A robot's thumb swings through 90° on this shaft, and a fitter must be able to draw it out with hand tools. It passes through two bracket arms, each 3.5 mm thick with a 3.00 mm hole, whose outer faces are 31.7 mm apart. Between them the thumb's base turns on two bronze bushes with a bore of 3.03 mm, each centred 3.9 mm from the middle of the nearest arm. When the thumb holds 15 N at its tip, the upper bush presses with up to about 220 N. Use is indoors, with grease, and 200 are needed a year.

The bores leave room for a 2.99 mm shaft: 0.01 mm of play in the arms and 0.04 mm in the bushes. Bending is then 220 × 3.9 = 858 N mm at most, or about 330 MPa. Many steels would stand that, but the bushes rub on the surface, so I choose 420 stainless steel, turned, hardened and ground.

A head or a thread would need a thicker end or a tapped arm. Instead the shaft is plain and the same at both ends, with a groove for a bought retaining clip. The grooves are 2.3 mm across and 0.65 mm wide, and start 31.8 mm apart, just outside the arms. There they weaken nothing, since the bending ends within the arms.

With 35 mm of length, 0.95 mm of shaft stays outside each groove to back the clip. Chamfers of 0.3 mm lead it through the bushes. Take one clip off and it slides out.

The model, in OpenSCAD:

```openscad
// Swing shaft.

$fn = 96;

LEAD_IN = 0.3;
HUB_Z = [34.2, 57.8];
GROUND_SHAFT_D = 2.99;
SWING_FLOAT = 0.3;
THUMB_FLANGE_T = 0.4;
SWING_SHAFT_L = 35;
CLIP_GROOVE = [2.3, 0.65];
BRACKET_ARM = 3.5;
ARM_Z = [
    HUB_Z[0] - THUMB_FLANGE_T - SWING_FLOAT / 2 - BRACKET_ARM,
    HUB_Z[1] + THUMB_FLANGE_T + SWING_FLOAT / 2 + BRACKET_ARM
];
CLIP_AT = (ARM_Z[1] - ARM_Z[0]) / 2 + 0.05;

// A profile of (radius, z) revolved about z.
module turned(points) {
    rotate_extrude() polygon(points);
}

r = GROUND_SHAFT_D / 2;
end = SWING_SHAFT_L / 2;
root = CLIP_GROOVE[0] / 2;
half = [
    [r, CLIP_AT],
    [root, CLIP_AT],
    [root, CLIP_AT + CLIP_GROOVE[1]],
    [r, CLIP_AT + CLIP_GROOVE[1]],
    [r, end - LEAD_IN],
    [r - LEAD_IN, end],
    [0, end]
];

// grooves for DIN 6799 clips
turned(concat(half, [for (i = [len(half) - 1 : -1 : 0]) [half[i][0], -half[i][1]]]));
```
